- Purpose: close the slit end of an arm socket onto a carbon tube, and fix the tube's angle so that the motor at its far end stands upright.
- Datum: the socket's outer end face and its axis.
- Socket: 34 mm outside, 30.1 mm bore, with one slit at the bottom, 2.5 mm wide and 16 mm long.
- Tube: 30 x 27 mm. Wires fill its bore, so nothing may project into it.
- Socket and tube share a 3.05 mm hole, level with the axis, 5 mm from the end face and 90 degrees from the slit.
- A sliding collar, 34.2 mm in bore, must stop against this part, which may cover up to 11 mm of the socket.
- Load at the socket's mouth: 34 N m of bending from rotor lift.
- Wet, with vibration.
- 800 needed yearly.

The tube is glued into its socket with 0.1 mm of play, and 34 N m could work the joint loose. A split ring closes that play with one M3 screw. Its own 2.5 mm gap lies over the socket's slit, so both close together.

The ring is 39 mm outside with a 34.05 mm bore and is 10 mm wide. Its inboard face is the collar's stop. A 14 mm wide lug carries the pinch screw 23 mm below the axis. One half of the lug is drilled clear and the other is tapped, so no nut is needed.

A tapped M3 hole in the side lines up with the hole in socket and tube. An M3 x 6 screw there ends level with the tube's bore, clear of the wires, and sets the angle positively.

Milling from 6061 flat bar cuts bore and lug in one setting. Slitting and cross-drilling follow.

The model, in OpenSCAD:

```openscad
/*
Clamp ring. Pinches the socket's slit end onto the tube, carries the inner clocking screw, and keeps the collar captive.

The socket's axis is z. z = 0 is the ring's inboard face, and the socket's outer end face lies at z = 10. The lug points down, along -y.
*/

$fn = 96;
RING_FN = 192;
eps = 0.01;

CLEAR = 3.4;  // M3
SOCKET_D = 34;
SOCKET_SLIT = 2.5;
RING_D = 39;
RING_BORE = SOCKET_D + 0.05;
RING_W = 10;
LUG_W = 14;
LUG_Z = -27.5;
PINCH_Z = -23;
LUG_FILLET = 3.2;
LUG_CORNER = 1;


// A tapped hole down from z = 0.
module tapped(d, depth) {
    translate([0, 0, -depth])
        cylinder(d = d, h = depth + 1);
}


module lug_outline() {
    hull() {
        translate([-LUG_W / 2, -1])
            square([LUG_W, 1]);
        for (side = [-1, 1])
            translate([side * (LUG_W / 2 - LUG_CORNER), LUG_Z + LUG_CORNER])
                circle(r = LUG_CORNER);
    }
}


module clamp_ring_outline() {
    // Fillets where the lug meets the ring.
    offset(r = -LUG_FILLET)
        offset(delta = LUG_FILLET)
            union() {
                circle(d = RING_D, $fn = RING_FN);
                lug_outline();
            }
}


difference() {
    linear_extrude(RING_W)
        clamp_ring_outline();

    translate([0, 0, -eps])
        cylinder(d = RING_BORE, h = RING_W + 2 * eps, $fn = RING_FN);

    translate([-SOCKET_SLIT / 2, -RING_D, -eps])
        cube([SOCKET_SLIT, RING_D, RING_W + 2 * eps]);

    // Pinch screw: clear on the +x side of the slit, tapped on the other.
    translate([0, PINCH_Z, RING_W / 2])
        rotate([0, 90, 0]) {
            cylinder(d = CLEAR, h = LUG_W);
            tapped(3, LUG_W);
        }

    // Inner clocking screw.
    translate([RING_D / 2, 0, RING_W / 2])
        rotate([0, 90, 0])
            tapped(3, 5);
}
```
